- Holds a clamp slide down on two flat steel ways, and slides along their undersides.
- Datum: centre of the slide's drive nut, seen from above; x along the travel.
- The ways are 70 mm apart. The slide's tongue fills that gap and ends 0.15 mm below them; this part bears on the tongue's end.
- The slot below the ways is 120 mm wide.
- The slide above is 160 mm long, centred on the datum.
- An 80 mm square nut hangs underneath. Four M12 screws pass at x ±33, y ±20, and a 16 mm dowel at x 0, y 20 carries the nut's thrust.
- Grease passes down to the nut at x 40, y 0.
- Tipping lifts one end with up to 26 kN. Slow travel, scale about.
- 120 a year.

This piece rubs on ground steel under load, so I make it of phosphor bronze, which can run there with little grease and wears before the ways do.

At 114.3 mm wide it reaches 22 mm under each way and keeps 2.8 mm clear of the slot's sides. If 26 kN bears on half the length, the pressure averages 26,000 / (2 x 22 x 80) = 7.4 MPa, modest for a slow slide. The thickness of 12.7 mm keeps the overhanging lips stiff. The tongue already sets the running play, so the keeper is a plain flat with no step to machine.

It is sawn from drawn flat to the slide's 160 mm. The four screw holes have clearance; the dowel hole is reamed together with the slide, so the thrust goes through the dowel and not the screws. A 6 mm hole passes the grease.

CAD program (build123d, mm):

```python
"""Keeper. The nut's centre, the brief's datum, lies at x = 260, y = 0; z = 0 is the underside, which lies on the nut."""

from build123d import *

P13 = 12.7
CLEAR = {4: 4.5, 6: 6.6, 8: 9, 10: 11, 12: 13.5, 16: 17.5, 20: 22}  # ISO 273 clearance holes
PRESS = 0.02
DOWEL = (16, 40)  # ISO 8734
DOWEL_HOLE = DOWEL[0] - PRESS
SADDLE_X = (180, 340)
KEEPER_W = 114.3
OIL_WAY = 6
NUT_OIL_X = 300
NUT_X = 260
NUT_SCREWS = (66, 40)
NUT_DOWEL = (20, 14)


def grid(across, along, centre=(0, 0)):
    return [(centre[0] + i * across / 2, centre[1] + j * along / 2) for i in (-1, 1) for j in (-1, 1)]


def patch(x0, x1, y0, y1, mode=Mode.ADD):
    """A rectangle in the open sketch."""
    with Locations(((x0 + x1) / 2, (y0 + y1) / 2)):
        Rectangle(x1 - x0, y1 - y0, mode=mode)


def holes(d, points):
    """Round holes in the open sketch."""
    with Locations(*points):
        Circle(d / 2, mode=Mode.SUBTRACT)


NUT_HOLES, NUT_DOWEL_AT = grid(*NUT_SCREWS, (NUT_X, 0)), (NUT_X, NUT_DOWEL[0])

with BuildPart() as keeper:
    with BuildSketch():
        patch(*SADDLE_X, -KEEPER_W / 2, KEEPER_W / 2)
        holes(CLEAR[12], NUT_HOLES)
        holes(DOWEL_HOLE, [NUT_DOWEL_AT])
        holes(OIL_WAY, [(NUT_OIL_X, 0)])
    extrude(amount=P13)

result = keeper.part
```
